A fixed guard panel low on the back of an assembly cell. It keeps hands out and never opens. Nobody needs to see through it.

- The opening is 890 mm wide and 240 mm high, between slotted aluminium profiles. Datum is its lower left corner.
- The profiles' slots are 8.2 mm wide and 9 mm deep on all four sides. The panel goes in while the frame is being built.
- In the side slots sit screw heads 14 mm across, centred 15 mm below the opening and 15 mm above it.
- Someone may lean on the middle with 500 N.
- Indoors, up to 20 K warmer than at assembly.
- 20 pieces a year.

The slots can hold the panel by themselves, so it needs no screws. I use 8 mm polycarbonate sheet, which doesn't shatter. At a true 8 mm it fits an 8.2 mm slot without rattling much, but the sheet is sold to about ±5% and can measure 8.4 mm. Where it is over 8.1 mm, the router must take a rim 10 mm wide down to 8 mm, from one face, before the sheet goes in. It is coloured grey, since it needn't be clear. A strip 240 mm wide across the 240 mm height would see 500 x 240 / 4 / (240 x 8² / 6) = 12 N/mm² from the push.

The sheet is 907 x 257.5 mm. It stands on the bottom of the lower slot and enters the other three by 8.5 mm. That leaves 1 mm across the width, and polycarbonate outgrows aluminium by 0.043 mm/K over this length, so it is free up to about 23 K.

The corners would touch the screw heads by up to 1 mm. A 16 mm radius takes them clear, and the router cuts it in the same pass as the outline.

The part in CadQuery (millimetres):

```python
"""Rear infill.

The origin is the middle of the sheet's lower edge, halfway through its thickness: 445 mm right of
the opening's lower left corner and 9 mm below it. x runs right and y up.
"""

import cadquery as cq

STEP = 950  # from the frame's end to the opening's far side
DECK = 850
POST = 60
RAIL = 30
SLOT_DEPTH = 9
PROCESS_SPAN = STEP - POST
REAR_TRANSOM = 1120
PANE_GRIP = 8.5
FIXED_PANE = 8


result = (
    cq.Workplane("XY")
    .box(
        PROCESS_SPAN + 2 * PANE_GRIP,
        REAR_TRANSOM - DECK - RAIL + SLOT_DEPTH + PANE_GRIP,
        FIXED_PANE,
        centered=(True, False, True),
    )
    .edges("|Z")
    .fillet(16)
)
```
